The fuel filler pipe rises through the tractor's left shoulder and needs holding near its top. Design the bracket between it and the subframe.

Take the pipe's axis as the datum. The pipe is steel, 45 mm outside, and vertical here. Inboard of it runs a 30 mm square steel tube, level and lengthwise, with its near side 70 mm from the axis and its far side 100 mm. The pipe's bend ends 3 mm below the tube's top face, so hold the pipe above that level.

Somebody filling up may lean on the pipe with 300 N downward. The engine shakes it all day, and spilt diesel and rain run over it. Five a year.

Since the pipe must be held above the tube's top face, a flat plate lying on the tube does the job with no bend. It is laser cut from 8 mm S235, which welds to both neighbours.

The plate reaches 94 mm inboard from the pipe's axis. It overlaps the tube by 24 mm and stops 6 mm short of the far side, so a fillet weld fits on the tube's top there.

At the tube's near edge the leaning load gives 300 N × 70 mm = 21 Nm. The plate is 64 mm wide, so its section modulus is 64 × 8² / 6 = 683 mm³ and the stress 31 MPa. That leaves plenty for vibration.

The outer end is a half round of 32 mm radius about a 45.3 mm hole. The pipe slides in with 0.3 mm of play before welding, and 9 mm of plate remains round it.

The part in OpenSCAD (millimetres):

```openscad
// Filler lug.

$fn = 96;

RAIL_Y = 160;
RAIL_T = 10;
RAIL_OUT = RAIL_Y + RAIL_T;
FILLER_D = 45;
FILLER_Y = 270;

reach = FILLER_Y - RAIL_OUT - 6;
end_r = 32;
thickness = 8;

linear_extrude(thickness)
    difference() {
        hull() {
            circle(r = end_r);
            translate([0, -end_r]) square([reach, 2 * end_r]);
        }
        circle(d = FILLER_D + 0.3);
    }
```
